In a dispensing robot's head, a small motor turns the tool through a belt, and this bracket holds the motor on an upright plate. From the motor's axis and its downward mounting face, the plate stands 26 mm behind and has two M4 threads at ±13 mm, 26 mm lower; the motor is 42 mm square and weighs 0.37 kg, with a 22 mm pilot and M3 threads on a 31 mm square; the driven wheel's axis lies 47 mm right and 14 mm forward, within 0.3 mm, and the belt, 232 mm long on 20 and 100 teeth of 2 mm pitch, runs 13.5 to 19.5 mm below the face, pulling up to 28 N from torque, and needs adjustment. A side cover stands 21.5 mm to the left, and 400 brackets are needed a year.

Two faces at a right angle and a light motor suit a bent sheet: 2 mm DC01 steel, laser-cut, bent once and zinc-plated. A milled angle would only add cutting time.

The level flange lies under the motor, with a 22.3 mm hole for the pilot and four 3.4 mm holes. The upright flange reaches 33 mm down the plate. Its screws sit 9.5 mm below the belt's middle, a short lever, but the belt pulls 26 mm in front of the plate. There 28 N twists the bracket with 0.73 N m, which puts less than 30 N on a screw: little for an M4.

The plate screws pass level slots, 9.5 x 4.5 mm, with 5 mm between their end centres. The motor slides toward the wheel to take the belt on, then away to tension it. The bracket is 42 mm wide, like the motor, so the side cover allows only 0.5 mm of outward travel beyond the nominal place. The 232 mm belt does not suit that: it lies straight only 0.23 mm outward, and the 0.27 mm left is less than the 0.3 mm by which the wheel's axis may be off, so the motor can meet the cover before the belt is tight. The belt drive's designer is therefore asked for a 230 mm belt on the same teeth, which lies straight 1 mm toward the wheel. The slots let the motor go 2.5 mm that way, so 1.5 mm is left each way, to take the belt on and to tension it; slots of 7.5 mm would leave only 0.5 mm to take it on.

The part in CadQuery (millimetres):

```python
"""R bracket. The origin lies on the driven wheel's axis, 76 mm below the motor's mounting face; the motor's axis is at x = -47, y = 14, and y runs back to the plate."""

import cadquery as cq

BOTH = (-1, 1)
CLEAR = {3: 3.4, 4: 4.5, 5: 5.5, 6: 6.6, 8: 9.0}
PLATE_Y = (40, 48)
R_MOTOR_AT, R_MOTOR_Z, R_BRACKET_T, R_BRACKET_SCREWS = (-47, 14), 76, 2, [(-60, 50), (-34, 50)]
R_MOTOR_SCREWS = [(sx * 15.5, sy * 15.5) for sx in BOTH for sy in BOTH]

(x, y), t = R_MOTOR_AT, R_BRACKET_T
back, top = PLATE_Y[0], R_MOTOR_Z
front, bottom = y - 21, R_BRACKET_SCREWS[0][1] - 7

bracket = (
    cq.Workplane("YZ", origin=(x - 21, 0, 0))
    .moveTo(back, bottom)
    .lineTo(back, top - 2 * t)
    .tangentArcPoint((back - 2 * t, top), relative=False)
    .lineTo(front, top)
    .lineTo(front, top - t)
    .lineTo(back - 2 * t, top - t)
    .tangentArcPoint((back - t, top - 2 * t), relative=False)
    .lineTo(back - t, bottom)
    .close()
    .extrude(42)
)

motor_holes = (
    cq.Workplane("XY", origin=(x, y, R_MOTOR_Z))
    .circle(22.3 / 2)
    .pushPoints(R_MOTOR_SCREWS)
    .circle(CLEAR[3] / 2)
    .extrude(-t)
)

# slots to tension the belt
slots = (
    cq.Workplane("XZ", origin=(0, PLATE_Y[0], 0))
    .pushPoints(R_BRACKET_SCREWS)
    .slot2D(9.5, CLEAR[4])
    .extrude(t)
)

result = bracket.cut(motor_holes).cut(slots)
```
